Wanted: a cover for the back and sides of a robot finger's first segment. It hides the links and keeps fingers and cloth out of them. Origin at the knuckle pivot, x to the next pivot at 32.5 mm, z to the gripping side. The metal core inside is 14 mm wide and reaches from z = -5 to 7.5. It has M2 holes in both flanks at (x, z) = (11, -2) and (24, 4.5), and its gripping face carries a rubber pad that must stand proud. The next segment's heel is 7.9 mm wide and sweeps a radius of 7.8 mm about the far pivot. The two joints bend by 75° and 78° toward the gripping side and must stay free. Neighbouring fingers stand at least 23 mm apart. It sees only knocks and handling, indoors. The yearly number is 4,000.

At 4,000 a year a moulded PC-ABS trough is the natural choice. The wall is 1.3 mm. The section is 18 mm wide with a round back, which leaves at least 5 mm to the next finger. The back lies at z = -10, so its inside at -8.7 clears the sweeping heel by 0.9 mm in the middle. At the heel's edges the round corners leave 0.3 mm. The rim stops at z = 8, just past the core, and leaves the pad proud.

Both ends are cut back at a slant so that the joints can bend. The inside is wider than the core, so ribs under the four screws fill the gap; without them, tightening would pull the flanks in. At their centres the M2 countersunk heads sit 0.2 mm below the drafted flank in the pair near the knuckle and 0.3 mm in the other; the lower edges of the first pair are about flush. The mould opens along z, with 1° on the flanks. Where its halves meet across the back at the open ends, it has 5° at the knuckle and 23° at the far end. The screw holes run across that direction and need a slide on each side.

CAD program (OpenSCAD, mm):

```openscad
// First cover.

$fn = 96;

DRAFT = tan(1);
M2_CLEAR = 2.2;
SUNK_HEAD = 2.24;  // ISO 10642, in diameters
FIRST_L = 32.5;
CORE_HALF = 7;
FINGER_ARCH = [9, -10, 7.5, 8];  // half width, back, radius of the back's corners, rim
COVER_WALL = 1.3;
FIRST_SCREWS = [[11, -2], [24, 4.5]];
SCREW_SUNK = 0.4;

// Extrudes an outline in x and z to both sides.
module across(half) {
    rotate([90, 0, 0])
        linear_extrude(2 * half, center = true)
            children();
}

// Extrudes an outline in y and z.
module lengthwise(x0, x1) {
    translate([x0, 0, 0])
        rotate([90, 0, 90])
            linear_extrude(x1 - x0)
                children();
}

// The room of an M2 countersunk screw in a cover's flank.
module flank_pin(x, z, flank, way) {
    top = flank - SCREW_SUNK;
    head = 2 * SUNK_HEAD;
    translate([x, 0, z])
        rotate([-90 * way, 0, 0])
            rotate_extrude()
                polygon([
                    [0, flank - 2.5],
                    [M2_CLEAR / 2, flank - 2.5],
                    [M2_CLEAR / 2, top - (head - M2_CLEAR) / 2],
                    [head / 2, top],
                    [head / 2 + 0.1, top + 3],
                    [0, top + 3]
                ]);
}

// A cover's section: drafted flanks and a round back; with a wall, the room inside it.
module arch(sizes, wall = 0) {
    half = sizes[0];
    back = sizes[1];
    r = sizes[2];
    rim = sizes[3];
    y = half - r - DRAFT * (rim - back - r);
    top = rim + (wall > 0 ? 1 : 0);
    hull() {
        polygon([[half - wall, top], [wall - half, top], [0, back + r]]);
        for (side = [-1, 1])
            translate([side * y, back + r])
                circle(r - wall);
    }
}

// Ribs inside both flanks, which bear on the core under each screw.
module screw_ribs(screws, half) {
    difference() {
        for (s = screws)
            across(15)
                hull() {
                    translate(s) circle(2.7);
                    polygon([s, [s[0] - 3.1, -14], [s[0] + 3.1, -14]]);
                }
        lengthwise(-10, 60)
            polygon([[half + 0.2, 12], [-half - 0.2, 12], [0.08 - half, -15], [half - 0.08, -15]]);
    }
}

module first_skin() {
    intersection() {
        lengthwise(0, FIRST_L + 8) arch(FINGER_ARCH);
        across(15)
            polygon([[1, 9], [2, -11], [FIRST_L - 1.6, -11], [FIRST_L + 7, 9]]);
    }
}

// The rounded outline of the cover's front end.
module front_end() {
    low = [FIRST_L + 3.6, -12];
    high = [FIRST_L - 1, 10];
    nose = [FIRST_L - 2.7, 0.5];
    difference() {
        polygon([low, [FIRST_L + 10, -12], [FIRST_L + 10, 10], high]);
        hull() {
            translate(nose) circle(6);
            polygon([low, high, nose]);
        }
    }
}

module first_hollow() {
    difference() {
        lengthwise(-1, FIRST_L + 9) arch(FINGER_ARCH, COVER_WALL);
        screw_ribs(FIRST_SCREWS, CORE_HALF);
    }
    across(15)
        polygon([[-2, 10], [-2, -12], [3.8, -12], [4.5, -4], [15, 10]]);
    across(15) front_end();
}

flank = FINGER_ARCH[0];

difference() {
    first_skin();
    first_hollow();
    for (s = FIRST_SCREWS, way = [-1, 1])
        flank_pin(s[0], s[1], flank, way);
}
```
